A robot joint is closed by a plastic cap, and dust and splashes (IP54) must stay out of the electronics behind it. This part seals the cap's edge.

The aluminium housing is a barrel of Ø116 outside and at most Ø110.4 inside, cut off by a plane at 22° to square. Its rim is therefore an oval. The cap's edge follows the same oval and overhangs the barrel by 1.7 mm all round. Three M3 screws pull the cap onto fixed posts inside the barrel, which hold the gap between rim and cap at 1 mm, measured along the barrel. The posts reach out to a radius of 54 mm.

The seal must allow for a moulded cap that is not quite flat, and must survive the cap being taken off for service. 6,000 are needed a year.

The posts set the gap, so the seal only has to fill it gently. A solid rubber ring would push hard on a thin cap between three screws. Closed-cell EPDM foam gives way easily and does not soak up water.

I take 1.5 mm sheet with an adhesive film, 0.05 mm thick, on one face. Square to the rim the gap is 0.93 mm. That leaves 0.88 mm for the foam and squeezes it by about two fifths. That leaves some spring where the cap bows away from the rim.

The shape is a flat oval ring, so it is die-cut from sheet with no other work. A circle cut at 22° grows by 1/cos 22° along one axis. The outside is therefore 126.6 × 117.4 mm and the inside 119.5 × 110.8 mm. The ring stays clear of the bore and ends under the cap's overhang, 0.7 mm outside the barrel. All posts stand inside it, so it needs no holes that could leak or tear.

Without the adhesive, only the posts would hold the ring, and loosely: rim and cap edge are both flat, and the ring has 55.4 − 54 = 1.4 mm of play round the posts. Where a joint's barrel lies level, as in the shoulder and the elbow, it would sag by at least that much before the cap is on. At the bottom, 1.2 mm of its width would then be left on the rim instead of 2.6 mm. It could also slip off the short post, which stands only about 3 mm past the rim. The ring is therefore stuck to the housing's rim: the fitter wipes the rim free of grease, peels off the backing and presses the ring on with an even overhang all round. The cap then lifts off the dry face and leaves the seal where it is.

The part in CadQuery (millimetres):

```python
"""Large cap gasket."""

import math
import cadquery as cq

r = 58
SLOPE = 22
GASKET_FREE = 1.5

stretch = 1 / math.cos(math.radians(SLOPE))

# the foam alone; its face at z = 0 carries the adhesive and is stuck to the housing's rim
piece = (
    cq.Workplane("XY")
    .ellipse((r + 0.7) * stretch, r + 0.7)
    .ellipse((r - 2.6) * stretch, r - 2.6)
    .extrude(GASKET_FREE)
)

result = piece
```
